- Function: closes one end of a soft, hollow actuator in a flapping micro drone, passes its thrust to a bar, and backs a wire joint.
- Datum: the actuator's axis.
- Actuator end: 4.2 mm high and 4.5 mm wide, bonded with conductive adhesive. A bead of glue must fit round the outside.
- Bar: its end is 0.16 mm wide and 0.85 mm high, on the axis and upright. The piece must centre on it and not turn.
- Wire joint: a dot 0.8 mm across, 2.9 mm to the rear of the axis, on the actuator's side.
- A stiffening disc is glued to the outer face.
- Conductive plates lie 3.05 mm above and below the axis. This piece can be at 2,000 V, so keep at least 0.5 mm of air.
- Thrust is 0.44 N; motion is ±0.4 mm along the axis at up to 475 Hz.
- 80 a year.

Air sets the largest size and glue the smallest. The conductive plates allow a radius of 2.55 mm, and the actuator is 4.5 mm wide. A 5 mm disc leaves 0.55 mm of air and a ledge of at least 0.2 mm for the bead.

This piece shakes at up to 475 Hz, so it should be light and stiff. I laser-cut it from 0.16 mm carbon-epoxy, which weighs about 5 mg.

A slot of 0.20 × 0.90 mm in the middle takes the bar's end. Being long and narrow, it centres the cap and also sets its angle, which a round hole wouldn't do. The width leaves 0.02 mm a side for glue and cutting error.

The wire's dot lies outside the disc, so a tab 0.9 mm wide runs out to 3.3 mm at the rear and backs the whole dot. Radii of 0.12 mm ease the tab's corners.

CAD program (build123d, mm):

```python
"""End cap. Takes the actuator's thrust. Its slot centres and clocks it on the bar, and its tab backs the wire joint.
The origin is on the actuator's axis; X points to the rear, Y up and Z along the axis."""

from build123d import *

CUT_TOLERANCE = 0.01  # on each edge of the slot
PLATE_T = 0.16  # this piece and the bar alike
GLUE = 0.01  # the least bond line on each side of the bar
MORTISE_W = PLATE_T + 2 * (GLUE + CUT_TOLERANCE)
KEY_PLAY = 0.025
EYE_R = 0.12
CAP_D, LEAD_TAB_R, LEAD_TAB_W = 5, 3.3, 0.9  # both caps alike
TENON_H = 0.85

with BuildPart() as cap:
    with BuildSketch() as outline:
        Circle(CAP_D / 2)
        Rectangle(LEAD_TAB_R, LEAD_TAB_W, align=(Align.MIN, Align.CENTER))
        fillet(outline.vertices().filter_by_position(Axis.X, 0, CAP_D), EYE_R)
        Rectangle(MORTISE_W, TENON_H + 2 * KEY_PLAY, mode=Mode.SUBTRACT)
    extrude(amount=PLATE_T)

result = cap.part
```
